- For the door of an outdoor transformer bay: a panel that lets air through and keeps rain out. The same panel serves as inlet or outlet.
- It covers an opening 544 wide × 354 high in the door's 2 mm steel sheet, and is fixed to the outer face. At least 20 mm of overlap is wanted.
- Free area: at least 0.06 m².
- Rain falls at up to 60° from upright.
- A separate guard behind it, with slots 10 mm high, keeps fingers out. It does not stop a wire.
- Gusts of 1 kPa; the door is slammed at times.
- Three to a kiosk, 180 a year.

Hoods that open downward let air turn in and rain run off. They are formed from the sheet itself, so there are no loose blades to rattle when the door slams.

A turret press makes each hood with one standard tool. At 180 panels a year that costs far less than a press tool for the whole panel. The sheet is DC01, 1.5 mm, which draws without tearing.

Each hood is 168 long and 17 high and stands 10.5 mm out. Its mouth is 9 mm deep, but the air's narrowest way is just inside, from the sheet's lower edge square to the hood's roof, which slopes at 58.3°: 9 × sin 58.3° = 7.66 mm. It is 158.5 long on average there, or 1214 mm². Three columns of 17 give 0.062 m², just over the 0.06 m² asked.

The panel is 600 × 410, so a plain rim of 28 mm lies on the door all round for welding.

The model, in CadQuery:

```python
"""Door louvre."""

import cadquery as cq

LIGHT_T = 1.5
DOOR_VENT = (600, 410)
VENT_RIM = 28
LOUVRE = (168, 17, 10.5)
LOUVRE_PITCH = (176, 20)


def row(count, pitch):
    return [pitch * (k - (count - 1) / 2) for k in range(count)]


def vent_field(size):
    xs, zs = (row((length - 2 * VENT_RIM) // pitch, pitch) for length, pitch in zip(size, LOUVRE_PITCH))
    return [(x, z) for x in xs for z in zs]


def louvre_panel(size):
    """Punched hoods, open downward, on the outside of a door or wall."""
    long, wide, high = LOUVRE
    ends = (
        cq.Workplane("XY")
        .polyline([(-long / 2, 0), (high - long / 2, -high), (long / 2 - high, -high), (long / 2, 0)])
        .close()
        .extrude(wide / 2, both=True)
    )
    hood = (
        cq.Workplane("YZ")
        .polyline([(0, -wide / 2), (0, wide / 2), (-high, -wide / 2)])
        .close()
        .extrude(long / 2, both=True)
        .intersect(ends)
        .solids()
        .val()
    )
    hoods = (
        cq.Workplane("XY")
        .pushPoints([(x, 0, z) for x, z in vent_field(size)])
        .eachpoint(lambda loc: hood.moved(loc))
    )
    return (
        cq.Workplane("XZ")
        .rect(*size)
        .extrude(LIGHT_T)
        .union(hoods.translate((0, -LIGHT_T, 0)))
        .cut(hoods)
    )


result = louvre_panel(DOOR_VENT)
```
